In the gear arm of a small robot's drive wheel, this compound gear turns on a fixed 2 mm steel pin and links the axle's gear to the next idler. Heights count from the case's inner floor: the acetal axle gear (module 0.8, 40 teeth, shift -0.3) is 20.8 mm away and occupies 0.3 to 4.7 mm, the next idler's acetal pinion (module 0.6, 12 teeth, shift +0.3) is 18 mm away and occupies 3.8 to 9 mm, that idler's wheel, 11.85 mm in radius, lies under its pinion at 0.8 to 3.8 mm, and a 3.6 mm boss on the cover ends at 8.8 mm. This stage must reduce 10:3 to the axle and 4:1 from the pinion, with a wheel torque of 0.6 N m at peak, in greased dusty air, within a radius of 15.4 mm; the yearly need is 200,000.

The ratios fix the teeth: 12 of module 0.8 toward the axle and 48 of module 0.6 toward the motor. Both mates are acetal, so this gear is PA6, because unlike plastics wear each other less. Injection moulding makes both rows and the bore in one shot.

The small row takes the load: 0.6 N m / 16 mm = 37.5 N. It is 5 mm wide, more than its mate. A shift of +0.3 thickens the roots of its 12 teeth, and the large row has -0.3 to suit its own mate.

The large row is 3.4 mm wide and starts 0.5 mm above the axle gear's teeth. A 1.5 mm deep ring recess leaves a 1.9 mm web, so the wall stays even and the teeth shrink evenly. The gate goes on the hub at radius 2.6, outside the cover's boss, so its mark never rubs. The bore is 2.1 mm, and the gear has 0.2 mm of play at each end.

The part in FreeCAD (millimetres):

```python
"""Second idler. z = 0 lies 1.5 below the case's inner floor, and z points to the cover."""

from math import acos, cos, degrees, pi, radians, sin, tan

import FreeCAD as App
import Part
from FreeCAD import Vector

ARM_W = 12.2
WHEEL_STAGES = [(0.8, 40, 12), (0.6, 48, 12), (0.5, 46, 12)]  # module, wheel, pinion: 51 to 1
WHEEL_SHIFT, BACKLASH = 0.3, 0.1
SECOND_IDLER_TOP = 10.1
IDLER_GATE_R = 2.6


def polar(r, angle):
    return Vector(r * cos(radians(angle)), r * sin(radians(angle)), 0)


def gear(module, teeth, shift=0, phase=0):
    """Involute teeth of 20 degrees. With phase 0 a tooth lies on +x, with 0.5 a gap."""
    pitch = module * teeth / 2
    base, tip, root = pitch * cos(radians(20)), pitch + module * (1 + shift), pitch - module * (1.25 - shift)
    thick = module * (pi / 2 + 2 * shift * tan(radians(20))) - BACKLASH / 2

    def involute(r):
        return degrees(tan(acos(base / r)) - acos(base / r))

    def half(r):
        return degrees(thick / 2 / pitch) + involute(pitch) - involute(max(r, base))

    start = base if base > root + 0.05 else root
    mid = start + 0.4 * (tip - start)

    flanks = []
    for k in range(teeth):
        middle = 360 * (k + phase) / teeth
        flanks.append([[polar(r, middle + way * half(r)) for r in (root, start, mid, tip)] for way in (-1, 1)])

    edges = []
    for k, (rise, fall) in enumerate(flanks):
        next_rise = flanks[(k + 1) % teeth][0]
        if start > root:
            edges.append(Part.makeLine(rise[0], rise[1]))
        edges.append(Part.Arc(rise[1], rise[2], rise[3]).toShape())
        edges.append(Part.makeLine(rise[3], fall[3]))
        edges.append(Part.Arc(fall[3], fall[2], fall[1]).toShape())
        if start > root:
            edges.append(Part.makeLine(fall[1], fall[0]))
        edges.append(Part.makeLine(fall[0], next_rise[0]))
    return Part.Face(Part.Wire(edges))


def prism(face, start, end):
    """The face extruded from level start to level end."""
    return face.translated(Vector(0, 0, start)).extrude(Vector(0, 0, end - start))


def disc(d, start, end):
    return Part.makeCylinder(d / 2, end - start, Vector(0, 0, start))


pinion = prism(gear(WHEEL_STAGES[0][0], WHEEL_STAGES[0][2], WHEEL_SHIFT), 1.7, 6.7)
wheel = prism(gear(*WHEEL_STAGES[1][:2], -WHEEL_SHIFT, 0.5), 6.7, SECOND_IDLER_TOP)
recess = disc(23.4, 8.6, SECOND_IDLER_TOP).cut(disc(2 * IDLER_GATE_R + 1.4, 8.6, SECOND_IDLER_TOP))

idler = pinion.fuse(wheel).removeSplitter()
idler = idler.cut(recess)
idler = idler.cut(disc(2.1, 0, ARM_W))

result = idler
Part.show(result)
```
